Two of these walls guide the lid of a clear acrylic reptile box and carry other boxes on top; 4,000 are needed a year. From the foot, on a floor plate 320 mm deep, the top is at 141 mm and takes up to 100 N. Front and rear walls butt against the inner face, flush with its ends. Between them, centred on the length, a runner 310.8 mm long has its top at 128.3 mm and stands 13 mm out, and a rail 312 mm long has its underside at 133 mm. Both vary from 3.8 to 4.2 mm in thickness, yet the gap between them must hold within 0.1 mm. A hand on the lid can press 100 N on 100 mm of the runner's free edge. Air openings: at least 300 mm², up to 4.5 mm wide, above 80 mm.

One part can serve both sides if it is symmetrical end to end, so the vents and housings are all centred on its length.

Two housings, 1 mm deep and 4.3 mm high, hold the runner and the rail. They are routed in one set-up, so the 4.7 mm land between them sets the lid's gap whatever the strips measure. Their round ends stop at least 2 mm short of the wall's ends.

The wall is 4 mm clear extruded acrylic, laser cut. The thinnest sheet keeps 2.8 mm behind a housing, and the runner's free edge is 15.4 mm from the middle of that. The runner's load bends it by 1 N/mm × 15.4 mm, which is at most 11.8 MPa, against 72 MPa for the sheet. Taken as free-standing, the wall buckles at about 700 N, far above the 100 N stack.

Twenty-eight 4 mm vents give 352 mm², the lowest edge at 106 mm. The upper corners have a 1 mm radius, because hands meet them.

The model, in CadQuery:

```python
"""Side wall, lying with its inner face up: X runs along it from the middle, Y up from its foot."""

import cadquery as cq

DEPTH = 320
HEIGHT = 145
SHEET = 4  # every made piece is cut from this extruded acrylic sheet, 3.8 to 4.2 thick (ISO 7823-2)
INNER_DEPTH = DEPTH - 2 * SHEET
WALL_CORNER = 1  # the side walls' upper corners, which a hand meets
FOOT_HEIGHT = 3
WALL_Z, TOP_Z = FOOT_HEIGHT + SHEET, FOOT_HEIGHT + HEIGHT
HOUSING, HOUSING_DEPTH, HOUSING_CORNER = 4.3, 1, 2  # takes the thickest sheet, and thick cement fills the rest
HEADROOM = 0.7  # 0.4 is left with the thickest lid and 0.1 of routing error
END_GAP = 0.6  # at each end of the runner, so that it always goes between the front and rear walls
RUNNER_LENGTH = INNER_DEPTH - 2 * END_GAP
PAD_Z = TOP_Z - SHEET
RAIL_Z = PAD_Z - SHEET
LID_Z = RAIL_Z - HEADROOM - SHEET
WALL_HEIGHT, FRONT_HEIGHT = TOP_Z - WALL_Z, LID_Z - WALL_Z
VENT, VENT_ROWS = 4, 2
VENT_DROP, VENT_ROW_PITCH = 23, 10
SIDE_VENTS, SIDE_PITCH = 14, 21


def wall_vents(count, pitch):
    """Vent centres in a wall, from the middle of its lower edge."""
    top_row = WALL_HEIGHT - VENT_DROP
    return [((i - (count - 1) / 2) * pitch, top_row - row * VENT_ROW_PITCH) for row in range(VENT_ROWS) for i in range(count)]


LOWER, UPPER = FRONT_HEIGHT - HOUSING, RAIL_Z - WALL_Z
SIDE_HOUSINGS = [(0, LOWER, RUNNER_LENGTH, HOUSING), (0, UPPER, INNER_DEPTH, HOUSING)]
length = DEPTH
height = WALL_HEIGHT
vents = wall_vents(SIDE_VENTS, SIDE_PITCH)
housings = SIDE_HOUSINGS
corner = WALL_CORNER

part = (
    cq.Workplane("XY")
    .box(length, height, SHEET, centered=(True, False, False))
    .edges("|Z")
    .edges(">Y")
    .fillet(corner)
)
part = part.cut(cq.Workplane("XY").pushPoints(vents).circle(VENT / 2).extrude(SHEET))

for x, low, strip, width in housings:
    housing = (
        cq.Workplane("XY")
        .box(strip + 2 * HOUSING_CORNER, width, HOUSING_DEPTH, centered=(True, False, False))
        .edges("|Z")
        .fillet(HOUSING_CORNER)
        .translate((x, low, SHEET - HOUSING_DEPTH))
    )
    part = part.cut(housing)

result = part
```
